- Closes the opening in a combat robot's belly through which the battery is changed between bouts, and holds the battery up.
- Datum: centre of the opening, x and y in the plane of the belly plate.
- The opening is 155 mm along x and 122 mm along y, with 4 mm corners.
- M5 threads for the hatch lie behind the plate at (±40, ±76).
- Two other M5 screws, at (0, ±76), hold the battery's strap. Their heads, 9.5 mm across and 2.75 mm high, stand on the belly's outer face and must stay in when the hatch comes off.
- The battery weighs 3.2 kg and sits in squeezed foam, which presses on the hatch.
- The floor can come within 23 mm of the belly here. When the robot is on its back, opponents strike here.
- One a year.

On its back the robot shows this plate to every weapon, so the hatch is armour first: 3 mm wear steel, laser cut and painted. It stays flat, with nothing to fold or weld.

It laps the opening by 6 mm at the ends, so a blow from outside lands on the belly plate and not on the screws. Along the two sides with threads the outline swells to 11 mm round each screw, which makes the hatch 167 by 174 mm overall.

Four 5.5 mm holes take the M5 screws. That is few enough for a quick change, and they draw the hatch up against the foam.

Two 12 mm holes pass over the strap's screw heads. The heads are lower than the plate is thick, so they sit sheltered inside it, and the strap stays put when the battery drops out. With its own button heads the hatch hangs under 6 mm below the belly.

The model, in CadQuery:

```python
"""Battery hatch. Under the bottom plate. The strap's own two screws pass it freely, and stay in when the battery is changed."""

import math
import cadquery as cq

PLATE = 4
SKIN = 3
BATTERY_SIZE = (151, 110, 110)
FOAM_FITTED = (6, 8)
STRAP_IN = (BATTERY_SIZE[1] + 2 * FOAM_FITTED[0], BATTERY_SIZE[2] + 2 * FOAM_FITTED[1] - PLATE)
STRAP_SCREWS, HATCH_SCREWS = ([(x, y) for x in xs for y in (-76, 76)] for xs in ((0,), (-40, 40)))
HATCH = (BATTERY_SIZE[0] + 4, STRAP_IN[0])
HATCH_LAP = 6
HATCH_EDGE = 11
HATCH_HEAD_HOLE = 12
CLEAR = {4: 4.5, 5: 5.5, 6: 6.6, 8: 9}  # clearance holes, ISO 273


def polar(r, angle, about=(0, 0)):
    return (about[0] + r * math.cos(math.radians(angle)), about[1] + r * math.sin(math.radians(angle)))


def bearing_of(p, q):
    return math.degrees(math.atan2(q[1] - p[1], q[0] - p[0]))


def tangent_normal(a, b):
    """Bearing of the outward normal of the line that runs from circle a to circle b, each (centre, radius)."""
    return bearing_of(a[0], b[0]) - math.degrees(math.acos((a[1] - b[1]) / math.dist(a[0], b[0])))


def belt(circles):
    """The outline of a belt laid anticlockwise round circles."""
    normals = [tangent_normal(a, b) for a, b in zip(circles, circles[1:] + circles[:1])]
    centre, r = circles[0]
    outline = cq.Workplane("XY").moveTo(*polar(r, normals[-1], centre))
    for k, (centre, r) in enumerate(circles):
        arrive, leave = normals[k - 1], normals[k]
        wrap = (leave - arrive) % 360
        outline = outline.threePointArc(polar(r, arrive + wrap / 2, centre), polar(r, leave, centre))
        ahead, ahead_r = circles[(k + 1) % len(circles)]
        outline = outline.lineTo(*polar(ahead_r, leave, ahead))
    return outline.close()


rim = [((x * HATCH[0] / 2, y * HATCH[1] / 2), HATCH_LAP) for x in (-1, 1) for y in (-1, 1)] + [(p, HATCH_EDGE) for p in HATCH_SCREWS]
hatch = (
    belt(sorted(rim, key=lambda circle: bearing_of((0, 0), circle[0])))
    .extrude(SKIN)
    .faces(">Z")
    .workplane(origin=(0, 0, 0))
    .pushPoints(HATCH_SCREWS)
    .hole(CLEAR[5])
    .pushPoints(STRAP_SCREWS)
    .hole(HATCH_HEAD_HOLE)
)

result = hatch
```
